Please design the lid of the connection box on a robot's base. It keeps dust and coolant out, and carries a circuit board and a 260 g battery on its underside.

Datum: the middle of the box's opening, x toward the robot, y across. The opening is 162 mm in x and 174 mm in y. The flat rim reaches from x −109 to +106 and to y ±111. It has M5 threads at x −90, 0 and +92, each at y ±97. A 1 mm rubber gasket lies on it.

The board hangs at x −67 and +23, y ±70, and the battery at x +54, y ±62. Each point has a round standoff, 4.2 mm across and 10 mm long, which must sit firmly in the lid.

Beyond x +56 a turning lug passes 23 mm above the rim. Volume: 200 a year.

A flat plate does this job. I laser cut it from 6 mm aluminium 6061-T6 and paint it. It needs no tooling at 200 a year, and it stands only about 8 mm above the rim, well under the lug.

The outline is 210 × 214 mm with 14 mm corners, a few millimetres inside the rim. Six 5.5 mm holes take M5 × 16 screws, which reach 8 mm into the rim.

The six standoff holes are reamed to 4.2 mm, because a laser-cut hole isn't round enough for a press fit. Each standoff is pressed 6 mm deep, flush with the top, and leaves 4 mm below for the board's solder joints or the battery. A 4.2 mm standoff has no sure grip in a 4.2 mm hole, so it goes in with retaining compound, which holds it and seals the fit. These holes go right through, and so do the standoffs' threads, so the fits and the screws' thread lock must also keep water out.

Along the two ends, the screws are 194 mm apart, which is too far for the 1 mm gasket. Solid rubber that thin is so stiff that a 3 mm plate would press it only within about 30 mm of each screw, and even this 6 mm plate only within about 50 mm, so some 95 mm in the middle of each end wouldn't be sealed. Before the lid is made, the gasket must therefore be changed. I ask its designer for 3 mm closed-cell nitrile foam of the same outline, tightened to about 2 mm at the screws, and so soft that it then pushes back with no more than 0.05 MPa. Foam that soft can't stop a screw or keep it tight, so a steel ring 2 mm thick and 10 mm across goes round each screw, in the gasket's holes. On a strip 25 mm wide that is 1.25 N per mm. Against it, a 3 mm plate would bow by the whole 1 mm of squeeze and leave the middle unpressed. The 6 mm plate is eight times as stiff and bows by 0.75 mm at most, so at least 0.25 mm of squeeze is left there. The gasket is still pressed least in the middle of those edges, so that is where a splash test should look first.

CAD program (CadQuery, mm):

```python
"""Box lid. x = 0 is the robot's first axis, so the middle of the box's opening is at x = -300; z = 0 is the lid's underside."""

import cadquery as cq


def grid(across, along):
    return [(a, b) for a in across for b in along]


CLEAR = {3: 3.4, 4: 4.5, 5: 5.5, 6: 6.6, 8: 9, 10: 11, 12: 13.5, 16: 17.5}
STANDOFF_D = 4.2
BOX_REAR = -409
BOX_FRONT = -190
BOX_HALF = 115
LID_T = 6  # stiff enough to press a soft foam gasket between screws 194 mm apart
LID_SPOTS = grid((-390, -300, -208), (-97, 97))
MEASURING_BOARD_X = -322
BATTERY_X = -246
BATTERY_HALF = 62
MEASURING_BOARD_SPOTS = grid((-45, 45), (-70, 70))
LID_STANDOFFS = [(MEASURING_BOARD_X + x, y) for x, y in MEASURING_BOARD_SPOTS] + grid((BATTERY_X,), (-BATTERY_HALF, BATTERY_HALF))

lid = (
    cq.Workplane("XY", origin=(BOX_REAR + 2, 8 - BOX_HALF, 0))
    .box((BOX_FRONT - 7) - (BOX_REAR + 2), 2 * (BOX_HALF - 8), LID_T, centered=False)
    .edges("|Z")
    .fillet(14)
    .faces(">Z")
    .workplane(origin=(0, 0, 0))
    .pushPoints(LID_SPOTS)
    .hole(CLEAR[5])
    .pushPoints(LID_STANDOFFS)
    .hole(STANDOFF_D)
)

result = lid
```
